- Two parallel roof beams of a gantry are to be joined, so that the inner one, which has no posts, hangs from the outer one.
- Beams: 80 mm square tube, corner radius 10 mm, tops level, 195 mm apart face to face.
- Room: within the beams' 80 mm height. Strips lie on top of the beams, and rails run below them, along their middle.
- Worst load: 4.4 kN upwards on the inner beam, right beside one tie. It is the whole electrode force and a share of the return contact's.
- Indoors, painted together with the frame.
- Four stand along each such pair of beams, and each machine has two pairs: 96 a year.

I take the worst case as a cantilever from the outer beam's face. The load comes through the rail under the middle of the inner beam, so the lever is 195 + 40 = 235 mm, and 4.4 kN on it is 1,030 N m. A rectangular tube 80 wide, 60 high and 5 thick has a section modulus of about 22,500 mm³, so the stress is 46 MPa. S235 carries that easily, and the closed section also resists twisting between the beams.

The piece is stock tube sawn square to 195 mm, the clear gap, with no holes or shaped ends. At 96 a year that keeps it to one saw stop. Its 60 mm height fits inside the beams' 80. Set flush with their tops, it leaves 20 mm free above their undersides, and its upper edge meets the beams' rounded corners, which form a ready groove for the weld. The 80 mm width gives long welds on both flat sides.

The model, in FreeCAD:

```python
"""Short tie."""

import FreeCAD as App
import Part
from FreeCAD import Vector


def pm(half, about=0):
    """Plus and minus."""
    return (about - half, about + half)


TUBE = 80
TIE_TUBE = (TUBE, 60, 5, 8)
BASE_D = 910
TUBE_Y = (TUBE / 2, BASE_D - TUBE / 2)
POST_Y = (-180, TUBE_Y[1])
BEAM_Y = (POST_Y[0], 95, 595, POST_Y[1])
SHORT_TIE = BEAM_Y[1] - BEAM_Y[0] - TUBE


def rounded_bar(w, h, r, start, end):
    """Bar along X, with its four long edges rounded."""
    bar = Part.makeBox(end - start, w, h, Vector(start, -w / 2, -h / 2))
    long_edges = [e for e in bar.Edges if e.BoundBox.XLength > (end - start) / 2]
    return bar.makeFillet(r, long_edges)


def tube(section, start, end):
    w, h, wall, r = section
    outside = rounded_bar(w, h, r, start, end)
    inside = rounded_bar(w - 2 * wall, h - 2 * wall, r - wall, start, end)
    return outside.cut(inside)


result = tube(TIE_TUBE, *pm(SHORT_TIE / 2))
Part.show(result)
```
